When the catch of a centrifuge's lid is released, something must lift the lid and hold it half open. This spring does so, from one of the hinge pins.
- Lid's closing moment about the hinge: 62 N mm shut, about 25 N mm at 47.5 degrees, none near 70. Shut, the spring should exceed it by a third or more; at 47.5 degrees it should balance it.
- Pin: 3.0 mm across. The free length along it is 14.3 mm, from the pin's end to an ear of the lid.
- Two grooves, 1.4 mm wide, hold the spring's ends: one in the body, 1.3 mm from the pin's end, one in the lid, 11.2 mm further along. Their floors lie 3.25 mm from the pin's axis, and they run from 8.5 to 13.5 mm in front of it.
- Indoors, possibly damp; 50,000 openings.
- 20,000 a year.

The two moments fix the rate. From 25 N mm half open to at least 83 shut, over 47.5 degrees (0.83 rad), the spring must gain 70 N mm a radian or more.

Stainless spring wire, 1.1 mm thick, is coiled to a mean diameter of 5.4 mm with about 9.4 turns. Counting half a turn for the legs: 190,000 × 1.1⁴ / (64 × 5.4 × 9.9) = 81 N mm a radian. Wound to start 18 degrees before the half-open position, it gives 25 N mm there and about 93 shut. The wire then sees 32 × 93 / (π × 1.1³) = 710 MPa, moderate for hard spring wire.

The coil's bore is 4.3 mm, so it stays free of the pin as it winds tighter. A pitch of 1.2 mm keeps the turns just apart and brings the ends 11.2 mm from each other, in line with the grooves. Straight legs, 14 mm long, run the whole length of the grooves and 0.5 mm beyond.

CAD program (FreeCAD, mm):

```python
"""Lid spring, drawn as fitted with the lid half open: legs 47.5 degrees apart, wound by 18 degrees.

Make it with the legs 65.5 degrees apart when free, the coil having 18 degrees less wrap than drawn.
"""

import FreeCAD as App
import Part
from FreeCAD import Vector

OPEN = 47.5
WIRE_D = 1.1
COIL_R = 2.7
COIL_PITCH = 1.2
COILS = 9
LEG = 14
WRAP = 360 * COILS + 180 - OPEN
COIL_L = COIL_PITCH * WRAP / 360

circle = Part.Circle(Vector(COIL_R, 0, 0), Vector(0, -1, 0), WIRE_D / 2)
circle.XAxis = Vector(1, 0, 0)

turns = Part.makeHelix(COIL_PITCH, COIL_L, COIL_R)
spring = turns.makePipeShell([Part.Wire([circle.toShape()])], True, True)

end = Part.Face(Part.Wire([circle.toShape()]))
lower_leg = end.extrude(Vector(0, -LEG, 0))
upper_leg = (
    end.extrude(Vector(0, LEG, 0))
    .translated(Vector(0, 0, COIL_L))
    .rotated(Vector(0, 0, 0), Vector(0, 0, 1), WRAP)
)

result = spring.fuse((lower_leg, upper_leg), 1e-4)
Part.show(result)
```
